A robot's sensing head is a rectangular aluminium shell with an open front, and this part closes it. Sizes are in mm from the contact probe's axis, x up and y across.
- The shell's front edge runs from x −73 to 27 and y −168 to 82, with corners of radius 3.5 and a wall of 3.
- The probe, 14 across, slides in and out along its axis and must not rub.
- An ultrasonic microphone, 14 across, sits at (−8, −34).
- Behind, a visible camera looks out at (−46, 28) and a depth camera at (−46, −93). Their lenses end 2 behind the shell's edge.
- A thermal camera at (−46, −24) looks through its own germanium disc, 20 across and 3 thick.
- The inside should not be seen.
- Indoor use; 100 a year.

Two of the cameras can look through a smoked pane that still hides the inside, so I make the whole front from one sheet of tinted acrylic. It is flat, and a laser cuts the outline and all the holes in one pass.

Acrylic blocks the thermal camera's infrared. That camera therefore gets a hole of 20.2 for its germanium disc, and the sheet is 3 mm thick so that the disc lies flush on both sides. The microphone's hole is 14.2, bedded in sealant. The probe's is 15, which leaves 0.5 all round for sliding.

The outline follows the shell's outside, so the pane is bonded to the shell's 3 mm edge and no frame covers the view. At least 16 mm of acrylic remains between any two holes, and between the thermal window and the edge.

CAD program (build123d, mm):

```python
"""Head pane."""

import math
from build123d import *

HEAD_X = (-73, 27)
HEAD_Y = (-168, 82)
HEAD_L = 158
HEAD_R = 3.5
PANE_T = 3
TIP_D = 14
PROBE_AT, PROBE_D = (-8, -34), 14
CAMERAS = {"Visible camera": (-46, 28), "Thermal camera": (-46, -24), "Depth camera": (-46, -93)}


def sin(degrees):
    return math.sin(math.radians(degrees))


def tan(degrees):
    return math.tan(math.radians(degrees))


def outline(corners):
    """A face through corners (x, y), (x, y, radius) or (x, y, -chamfer)."""
    points, edges, ends = [Vector(*c[:2]) for c in corners], [], []
    for k, corner in enumerate(corners):
        at, size = points[k], corner[2] if len(corner) > 2 else 0
        back, on = (points[k - 1] - at).normalized(), (points[(k + 1) % len(points)] - at).normalized()
        half = back.get_angle(on) / 2
        reach = size / tan(half) if size > 0 else -size
        start, end = at + back * reach, at + on * reach
        if size > 0:
            edges.append(Edge.make_three_point_arc(start, at + (back + on).normalized() * (size / sin(half) - size), end))
        elif size < 0:
            edges.append(Edge.make_line(start, end))
        ends.append((start, end))
    edges += [Edge.make_line(a[1], b[0]) for a, b in zip(ends, ends[1:] + ends[:1]) if (a[1] - b[0]).length > 1e-6]
    face = Face(Wire(edges))
    return face if face.normal_at().Z > 0 else Face(Wire(edges[::-1])) if Face(Wire(edges[::-1])).normal_at().Z > 0 else -face


def head_outline(inset, radius):
    (x0, x1), (y0, y1) = HEAD_X, HEAD_Y
    return outline([(x0 + inset, y0 + inset, radius), (x1 - inset, y0 + inset, radius), (x1 - inset, y1 - inset, radius), (x0 + inset, y1 - inset, radius)])


with BuildPart() as pane:
    with BuildSketch(Plane.XY.offset(HEAD_L - PANE_T)):
        add(head_outline(0, HEAD_R))
        Circle(TIP_D / 2 + 0.5, mode=Mode.SUBTRACT)
        with Locations(PROBE_AT):
            Circle(PROBE_D / 2 + 0.1, mode=Mode.SUBTRACT)
        with Locations(CAMERAS["Thermal camera"]):
            Circle(10.1, mode=Mode.SUBTRACT)  # germanium window
    extrude(amount=PANE_T)

result = pane.part
```
